The front wheel of a wind-up toy is steered by a crank. Design the piece that holds and swings it. Datum: steering axis, floor z = 0; millimetres.

- Wheel: 14 diameter, 4.4 wide over its hub, axis at z 7 on the steering axis, on a 2 × 10 steel pin.
- Motor case above: flat at z 16.6, with a 3.7 bore 7 deep, open at its top.
- Base below: a ring with its top at z 14.3, bore 17.8. It must keep the piece from falling out.
- Crank: a 2.3 pin reaching down to z 14, circling at 4.7 radius about a point 18 behind the axis. It pushes with up to 7 N.
- Swing: about 13° toward the driven wheel, on the toy's own left, 17° away from it.
- Load: 43 N upward from the wheel.
- Hard floors. 100,000 a year.

A crank of 4.7 mm at 18 mm swings a tiller by asin(4.7 / 18) = 15° each way. Setting the tiller 2.2° off the wheel's plane turns that into 13° and 17°.

The pin moves 9.4 mm along the tiller, so the slot's centres are 10 mm apart. It is 2.5 mm wide with 1.9 mm of material on each side. The walls are loaded most with the pin at the slot's far end, where they bend sideways together, each under half of the 7 N over 10 mm. The slot's closed end keeps their tips from turning, so their roots bear half of that 35 N mm: 17.5 N mm, or 18 MPa, and the pull along the wall brings it to about 21 MPa. ABS yields at about 40, so it suits.

A disc, 21 mm across and 1.6 mm thick, lies over the ring's 17.8 mm bore and can't drop through. Above it, a 6 mm shoulder takes the 43 N against the case, and a 3.5 mm stem guides the swing.

Two cheeks, 4.6 mm apart at the disc and about 3 mm thick, hold the pin in 1.98 mm holes. They end 0.8 mm above the floor, which is enough on tile or wood but not on carpet. The mould parts at the disc, with one side core for the pin's hole.

The part in CadQuery (millimetres):

```python
"""Fork."""

import math
import cadquery as cq

DRAFT = 0.6
SLOPE = math.tan(math.radians(DRAFT))
PLAY = 0.2  # running clearance of moulded pieces
LEAD = 0.3  # lead-in of holes and pegs
FORK_Y, FRONT_D, FRONT_W, CHEEK_R, CHEEK_T, CHEEK_EDGE = -18, 14, 4, 6.2, 3, 2
FORK_R, FORK_Z, FORK_STEM, FORK_REACH = 10.5, (14.5, 16.1), 3.5, 7
TILLER_SET = 2.2  # the front wheel swings further away from the driven wheel than toward it, so that the zigzag keeps its course
TILLER_WAY = 90 + TILLER_SET
FORK_PIN, FORK_PRESS = (2, 10), 1.98  # knurled only at the end that goes in last
BOTTOM_Z = 16.6
CRANK = 4.7
CRANK_PIN = 2.3


def polar(radius, angle, centre=(0, 0)):
    return centre[0] + radius * math.cos(math.radians(angle)), centre[1] + radius * math.sin(math.radians(angle))


def level(z, way=1):
    """A workplane at height z; its features grow up (1) or down (-1)."""
    return cq.Workplane(cq.Plane(origin=(0, 0, z), xDir=(1, 0, 0), normal=(0, 0, way)))


def post(d, z0, z1):
    """An upright round of diameter d at z0, drafted thinner toward z1."""
    height = z1 - z0
    return cq.Workplane(obj=cq.Solid.makeCone(d / 2, d / 2 - SLOPE * height, height, cq.Vector(0, 0, z0)))


def spigot(d, z0, z1):
    """An upright peg with a chamfered tip at z1."""
    return post(d, z0, z1).faces(">Z").edges().chamfer(LEAD)


def fork_core():
    return (
        cq.Workplane("YZ")
        .center(0, FRONT_D / 2)
        .circle(FORK_PRESS / 2)
        .extrude(FORK_PIN[1] / 2 + 1, both=True)
    )


gap, (z0, z1) = FRONT_W / 2 + 0.3, FORK_Z

flanks = (
    level(z0, -1)
    .rarray(2 * gap + CHEEK_T + 0.2, 1, 2, 1)
    .rect(CHEEK_T + 0.2, 2 * FORK_R)
    .extrude(z0, taper=DRAFT)
)
cheeks = (
    cq.Workplane("YZ")
    .moveTo(CHEEK_R, FRONT_D / 2)
    .lineTo(CHEEK_R + 0.15, z0)
    .lineTo(-CHEEK_R - 0.15, z0)
    .lineTo(-CHEEK_R, FRONT_D / 2)
    .threePointArc((0, FRONT_D / 2 - CHEEK_R), (CHEEK_R, FRONT_D / 2))
    .close()
    .extrude(FORK_R, both=True)
    .intersect(flanks)
    .faces("<X or >X")
    .edges()
    .filter(lambda e: e.Center().z < z0 - 1)
    .fillet(CHEEK_EDGE)
)

# the disc, and the tiller with the crank's slot
disc = level(z0).circle(FORK_R).extrude(z1 - z0)
tiller = (
    level(z0)
    .pushPoints([polar(-FORK_Y - 3, TILLER_WAY)])
    .slot2D(2 * CRANK + 6.6 + CRANK_PIN + 4, CRANK_PIN + 4, TILLER_WAY)
    .extrude(z1 - z0)
)
slot = (
    level(z0)
    .pushPoints([polar(-FORK_Y, TILLER_WAY)])
    .slot2D(2 * CRANK + 0.6 + CRANK_PIN + PLAY, CRANK_PIN + PLAY, TILLER_WAY)
    .extrude(z1 - z0)
)

result = (
    disc.union(tiller)
    .cut(slot)
    .union(cheeks)
    .union(post(FORK_STEM + 2.5, z1, BOTTOM_Z - 0.05))
    .union(spigot(FORK_STEM, z1, BOTTOM_Z + FORK_REACH))
    .cut(fork_core())
)
```
